This closes a gripper's cylinder from below. Datum: the floor of the recess it sits in, z up into the cylinder, angles about its axis.

- Recess: 5 mm deep, 84 mm across, with 8 mm corners and flats at 39 mm at 90° and 210°, at 38 mm at -30°. The cover may not stand proud of it.
- Cylinder mouth: 65 mm wide up to 5.6 mm, with a lead-in that narrows from 66.4 mm over the first 1.4 mm. Air enters between 3.6 and 5.6 mm. O-ring 62 × 1.5.
- Piston: a 34 mm hub comes to rest at z = 0 with up to 2.3 kN; its rim stops at 6.5 mm.
- M4 threads in the body: radius 36.5 mm, 15° to each side of -90°, 30° and 150°.
- Air holes of 3 mm at (±15, 34) continue through the cover and can be plugged. Rings 4 × 1.
- Switches slide in past it at -120° and -60°, in slots 6.5 mm wide, beyond a radius of 37.5 mm.
- 8 bar inside. It must come out for service.
- 500 a year.

At 8 bar the cover carries π/4 × 65² × 0.8 = 2.65 kN, or 440 N for each of six M4 screws. That is modest, so 6061-T6 will do, turned from bar, milled and anodised.

The flange is 4.9 mm thick and stays 0.1 mm inside the recess. It follows the recess's outline with 0.1 mm of gap, and the nearer flat lets it in one way only. A 64.9 mm spigot carries the O-ring, squeezed by 23%. It ends at 4.5 mm, so air can pass over it to the piston. A 36 mm well in the spigot takes the hub down to z = 0, where its floor is the stop. With a shallow dish underneath, that floor is 2.9 mm thick.

Each air hole has a seat for its small ring above and an M4 thread right through for a plug. Two notches, 7.5 mm wide, let the switches past. Two opposite M4 threads take the cover's own screws to jack it out against the O-ring's grip.

The part in CadQuery (millimetres):

```python
"""Bottom cover. z from the face that seats in the body"""

import math
import cadquery as cq

JAWS = 3
PITCH = 360 / JAWS
FRONT = -90
JAW_ANGLES = [FRONT + k * PITCH for k in range(JAWS)]
BAY_ANGLES = [a + PITCH / 2 for a in JAW_ANGLES]
LEAD = 0.3
CLEARANCE_HOLE = {3: 3.4, 4: 4.5, 6: 6.6}
SWITCH_ANGLES = [FRONT - 30, FRONT + 30]
RECESS_DEPTH = 5
STEP_D = 65
STEP_LEAD_L = 1.4
COVER_GROOVE_D, COVER_GROOVE_W, COVER_GROOVE_Z = 62.7, 2, STEP_LEAD_L
FEED_SEAL = (4, 1)
FEED_SEAT_D, FEED_SEAT_DEPTH = FEED_SEAL[0] + 2 * FEED_SEAL[1], 0.75
PORT_X = 15
RISER_Y = 34
PLUG_M = 4
RECESS_D, RECESS_FLAT_R, RECESS_CORNER = 84, 39, 8
RECESS_KEY_R = 38  # one flat lies nearer, so that the cover goes in one way only
COVER_GAP = 0.1
COVER_T = RECESS_DEPTH - COVER_GAP
COVER_NOTCH_R, COVER_NOTCH_W, COVER_NOTCH_CORNER = 36.5, 7.5, 2.5  # passes a slide-in switch
SPIGOT_D, SPIGOT_H, SPIGOT_LEAD = STEP_D - 0.1, 4.5, 0.5
DISH_D, DISH_DEPTH = 52, 2
WELL_D = 36  # its floor stops the closing piston
BOTTOM_SCREW_M = 4
BOTTOM_SCREW_R, BOTTOM_SCREW_SPREAD = 36.5, 15
BOTTOM_SCREW_ANGLES = [a + side * BOTTOM_SCREW_SPREAD for a in JAW_ANGLES for side in (-1, 1)]
SUNK_HEAD, HEAD_SUNK = 2.24, 0.15  # ISO 10642: head over thread diameter, and how far it lies under the face
JACK_R = 37.5  # two opposite threads, in which the cover's own screws jack it out


def polar(r, angle):
    """The point r along the ray at that angle."""
    return r * math.cos(math.radians(angle)), r * math.sin(math.radians(angle))


def cover_outline(gap):
    """The recess's outline with its three flats, drawn in by the gap, its corners still sharp."""
    r = RECESS_D / 2 - gap
    corners = []
    for angle, flat_r in zip(BAY_ANGLES, (RECESS_KEY_R, RECESS_FLAT_R, RECESS_FLAT_R)):
        half = math.degrees(math.acos((flat_r - gap) / r))
        corners += [angle - half, angle + half]
    outline = cq.Workplane("XY").moveTo(*polar(r, corners[0]))
    for end, following in zip(corners[1::2], corners[2::2] + [corners[0] + 360]):
        outline = (
            outline.lineTo(*polar(r, end))
            .threePointArc(polar(r, (end + following) / 2), polar(r, following))
        )
    return outline.close()


cover = cover_outline(COVER_GAP).extrude(-COVER_T).edges("|Z").fillet(RECESS_CORNER - COVER_GAP)

notch = (
    cq.Workplane("XY")
    .box(RECESS_D, COVER_NOTCH_W, COVER_T, centered=(False, True, False))
    .edges("|Z").fillet(COVER_NOTCH_CORNER)
    .translate((COVER_NOTCH_R, 0, -COVER_T))
)
for angle in SWITCH_ANGLES:
    cover = cover.cut(notch.rotate((0, 0, 0), (0, 0, 1), angle))

# spigot, with its seal groove and the well inside it
spigot = (
    cq.Workplane("XZ")
    .polyline([
        (WELL_D / 2, 0),
        (SPIGOT_D / 2, 0),
        (SPIGOT_D / 2, COVER_GROOVE_Z),
        (COVER_GROOVE_D / 2, COVER_GROOVE_Z),
        (COVER_GROOVE_D / 2, COVER_GROOVE_Z + COVER_GROOVE_W),
        (SPIGOT_D / 2, COVER_GROOVE_Z + COVER_GROOVE_W),
        (SPIGOT_D / 2, SPIGOT_H - SPIGOT_LEAD),
        (SPIGOT_D / 2 - SPIGOT_LEAD, SPIGOT_H),
        (WELL_D / 2 + LEAD, SPIGOT_H),
        (WELL_D / 2, SPIGOT_H - LEAD),
    ])
    .close()
    .revolve(360, (0, 0, 0), (0, 1, 0))
)
cover = cover.union(spigot)

# feed ports and jacking threads, from the seating face
seat = cq.Workplane("XY")
cover = (
    cover.copyWorkplane(seat)
    .pushPoints([(-PORT_X, RISER_Y), (PORT_X, RISER_Y)])
    .cboreHole(PLUG_M, FEED_SEAT_D, FEED_SEAT_DEPTH)
    .copyWorkplane(seat)
    .pushPoints([(JACK_R, 0), (-JACK_R, 0)])
    .hole(BOTTOM_SCREW_M)
)

# dish and screw holes, from the outer face; y is reversed when seen from below
underside = cq.Workplane(cq.Plane(origin=(0, 0, -COVER_T), xDir=(1, 0, 0), normal=(0, 0, -1)))
cover = (
    cover.copyWorkplane(underside)
    .circle(DISH_D / 2)
    .cutBlind(-DISH_DEPTH)
    .copyWorkplane(underside)
    .pushPoints([polar(BOTTOM_SCREW_R, -a) for a in BOTTOM_SCREW_ANGLES])
    .cskHole(CLEARANCE_HOLE[BOTTOM_SCREW_M], SUNK_HEAD * BOTTOM_SCREW_M + 2 * HEAD_SUNK, 90)
)

result = cover
```
